- Sits on top of a lift cylinder's rod and carries two chain sheaves.
- Datum: the sheaves' common axis, horizontal, and the rod's centreline.
- Rod: a 55 mm shoulder, 25 mm below the axis, with a spigot 25 mm across and 32 mm long above it. The spigot must be locked.
- Sheaves: centred 85 mm to each side, 34 mm wide, on bearings with a 30 mm bore and 23.8 mm width. They must come off outward.
- Each sheave presses down with up to 17.6 kN, at the relief valve's setting.
- A chain guard stands on two 12 mm sleeves, 30 mm long, 35 mm to each side of the rod. Their upper ends must be 58 mm above the axis, held by M6 screws.
- One per truck, 300 a year.

Bearings, shoulders and grooves all share one axis, so the part is turned from both ends, 204 mm long. The rod's seat is then milled and bored.

The body is 60 mm in diameter. At the rod's socket the moment is at most 17,600 × 85 = 1,496 N m. The section left there has a modulus of about 14,800 mm³ on its upper side, which is in tension, so the pull there is 101 MPa. The 30 mm journals see 17,600 × 11.9 / 2,650 = 79 MPa at the bearing's shoulder. As every lift loads these corners afresh, 42CrMo4 is chosen for its fatigue strength.

The body stops 2 mm short of each sheave, and a 38 mm shoulder locates the bearing's inner ring. Circlip grooves outside let the sheaves come off.

A 58 mm wide flat seats the rod's shoulder. The socket is 34 mm deep, so the shoulder carries the load and not the spigot's end. An M6 hole takes the locking screw. Two spot faces, 28 mm above the axis, set the sleeves' height.

The model, in CadQuery:

```python
"""Crosshead. Its axis is z; the piston rod enters from -y."""

import math
import cadquery as cq

BEARING_PRESS = 0.01
CROSSHEAD_D = 60
CROSSHEAD_FLAT = 25
ROD_SPIGOT = 25
ROD_SPIGOT_L = 32
CHAIN_X = 85
SHEAVE_W = 34
SHEAVE_BEARING = (30, 62, 23.8)  # 3206
GUARD_R = 58
GUARD_POSTS, POST_D, POST_L = 70, 12, 30
THREAD, PITCH, TAP_DRILL = 6, 1, 5
SIDES = (-1, 1)


def tan(a): return math.tan(math.radians(a))


BEARING_IN, BEARING_OUT = CHAIN_X - SHEAVE_BEARING[2] / 2, CHAIN_X + SHEAVE_BEARING[2] / 2
JOURNAL = SHEAVE_BEARING[0] + BEARING_PRESS
CROSSHEAD_HALF, CROSSHEAD_BODY = CHAIN_X + SHEAVE_W / 2, CHAIN_X - SHEAVE_W / 2 - 2
CROSSHEAD_GROOVE = [(JOURNAL, BEARING_OUT + 1.6), (28.6, BEARING_OUT + 1.6), (28.6, BEARING_OUT), (JOURNAL, BEARING_OUT)]  # DIN 471
CROSSHEAD_END = [(SHEAVE_BEARING[0] - 2, CROSSHEAD_HALF), (JOURNAL, CROSSHEAD_HALF - 1), *CROSSHEAD_GROOVE,
                 (JOURNAL, BEARING_IN), (38, BEARING_IN), (38, CROSSHEAD_BODY),
                 (CROSSHEAD_D - 4, CROSSHEAD_BODY), (CROSSHEAD_D, CROSSHEAD_BODY - 2)]
CROSSHEAD_SEAT, ROD_SOCKET, ROD_SOCKET_DEEP = 58, ROD_SPIGOT + 0.1, ROD_SPIGOT_L + 2
POST_SEAT, POST_THREAD = GUARD_R - POST_L, 14

# (diameter, z)
profile = [(0, CROSSHEAD_HALF), *CROSSHEAD_END, *[(d, -z) for d, z in CROSSHEAD_END[::-1]], (0, -CROSSHEAD_HALF)]
crosshead = (
    cq.Workplane("XZ")
    .polyline([(d / 2, z) for d, z in profile])
    .close()
    .revolve(360, (0, 0, 0), (0, 1, 0))
)

# Flat seat and socket for the piston rod
seat = (
    cq.Workplane("XY")
    .box(2 * CROSSHEAD_D, CROSSHEAD_D - CROSSHEAD_FLAT, CROSSHEAD_SEAT, centered=(True, False, True))
    .translate((0, -CROSSHEAD_D, 0))
)
socket = cq.Workplane("XZ", origin=(0, -CROSSHEAD_FLAT, 0)).circle(ROD_SOCKET / 2).extrude(-ROD_SOCKET_DEEP)
cross_hole = cq.Workplane("YZ").circle(6 / 2).extrude(CROSSHEAD_D / 2)
crosshead = crosshead.cut(seat).cut(socket).cut(cross_hole)

# Post seats, tapped to depth, drilled three pitches further, with the drill's point
floor = POST_THREAD + 3 * PITCH
post_hole = (
    cq.Workplane("XY", origin=(0, POST_SEAT, 0))
    .polyline([
        (0, -floor - TAP_DRILL / 2 / tan(59)),
        (TAP_DRILL / 2, -floor),
        (TAP_DRILL / 2, -POST_THREAD),
        (THREAD / 2, -POST_THREAD),
        (THREAD / 2, 0),
        ((POST_D + 1) / 2, 0),
        ((POST_D + 1) / 2, POST_L),
        (0, POST_L),
    ])
    .close()
    .revolve(360, (0, 0, 0), (0, 1, 0))
)
for side in SIDES:
    crosshead = crosshead.cut(post_hole.translate((0, 0, side * GUARD_POSTS / 2)))

result = crosshead
```
